Fitters take the arc chutes off our contactor by hand to look at the contacts. Each chute is held by two spring clips, one on each side; design that clip.

It is riveted to the outside of a steel pole plate. Datum is that face, at the clip's fixed end, with x along the clip.

- Two 3 mm rivets at x 9 and 22. A stiff backing strip, 24 mm wide, covers the clip from x 0 to 30.
- The chute's side lies 2.3 mm below the datum face. On it a ramp climbs 1.5 mm between x 38 and 70, then drops off steeply.
- The chute slides in toward the fixed end, low end of the ramp first, and is pulled out the other way. The clip must snap in behind the ramp and let go at a firm pull, without tools.

Hot gas and dust pass nearby, and the clip must not take a set. 4,000 a year.

A leaf spring with a bent nose does this in one piece. It is spring steel strip, 24 × 0.8 mm, laser-cut and then bent, with a zinc coat.

The leaf runs flat to about x 57, clear of the ramp below it. It then rises, and dips into a nose at x 73 that reaches down to the chute's side. The nose's inner flank slopes at about 43° and bears on the ramp's edge. A square hook would lock; this one climbs out when the chute is pulled. The end turns up again, so that the chute's edge slides in under it.

To pass the ramp the nose lifts 1.4 mm. The leaf is free for 43 mm beyond the backing strip, so that takes 3EI·δ/L³ ≈ 11 N. The lift adds a bending stress of 1.5 × 206,000 × 0.8 × 1.4 / 43² ≈ 190 MPa, low for spring steel, so it shouldn't take a set.

The bends have a 3.2 mm inside radius, four thicknesses, as hard strip cracks over a tight one.

The part in FreeCAD (millimetres):

```python
"""Chute clip."""

import math

import FreeCAD as App
import Part
from FreeCAD import Vector

CLIP_W = 24
CLIP_T = 0.8
CLIP_R = 3.2
CLIP_RIVETS = (9, 22)
CLIP_LINE = [(0, 0), (58, 0), (64, 5), (73, -3.5), (80, 2)]
RIVET_HOLE = 3.1


def bend_radii(line, t, r):
    """The radius at each corner of a line that has metal of thickness t on its left, bent to r inside."""
    legs = [Vector(*b) - Vector(*a) for a, b in zip(line, line[1:])]
    return [r + t * (a.cross(b).z > 0) for a, b in zip(legs, legs[1:])]


def rounded_line(line, radii, shift):
    """The edges of line with its corners rounded to radii, moved to its left by shift, and its two ends."""
    points = [Vector(*p) for p in line]
    legs = [(b - a).normalize() for a, b in zip(points, points[1:])]
    lefts = [Vector(-leg.y, leg.x, 0) for leg in legs]
    first = start = points[0] + lefts[0] * shift
    edges = []
    for i, radius in enumerate(radii):
        corner = points[i + 1]
        a, b = legs[i], legs[i + 1]
        half = a.getAngle(b) / 2
        setback = radius * math.tan(half)
        middle = (lefts[i] + lefts[i + 1]).normalize()
        rise = radius * (1 / math.cos(half) - 1)
        if a.cross(b).z < 0:
            rise = -rise
        arc_start = corner - a * setback + lefts[i] * shift
        arc_middle = corner + middle * (rise + shift)
        arc_end = corner + b * setback + lefts[i + 1] * shift
        edges.append(Part.LineSegment(start, arc_start).toShape())
        edges.append(Part.Arc(arc_start, arc_middle, arc_end).toShape())
        start = arc_end
    last = points[-1] + lefts[-1] * shift
    edges.append(Part.LineSegment(start, last).toShape())
    return edges, first, last


def bent(line, t, r, width):
    """A strip bent along line, which is its right-hand face; the width lies evenly about the XZ plane."""
    radii = bend_radii(line, t, r)
    right, right_first, right_last = rounded_line(line, radii, 0)
    left, left_first, left_last = rounded_line(line, radii, t)
    first_end = Part.LineSegment(left_first, right_first).toShape()
    last_end = Part.LineSegment(right_last, left_last).toShape()
    profile = Part.Face(Part.Wire(right + [last_end] + left[::-1] + [first_end]))
    strip = profile.extrude(Vector(0, 0, width)).translated(Vector(0, 0, -width / 2))
    return strip.rotated(Vector(0, 0, 0), Vector(1, 0, 0), 90)


clip = bent(CLIP_LINE, CLIP_T, CLIP_R, CLIP_W)
for x in CLIP_RIVETS:
    clip = clip.cut(Part.makeCylinder(RIVET_HOLE / 2, CLIP_T + 2, Vector(x, 0, -1)))

result = clip
Part.show(result)
```
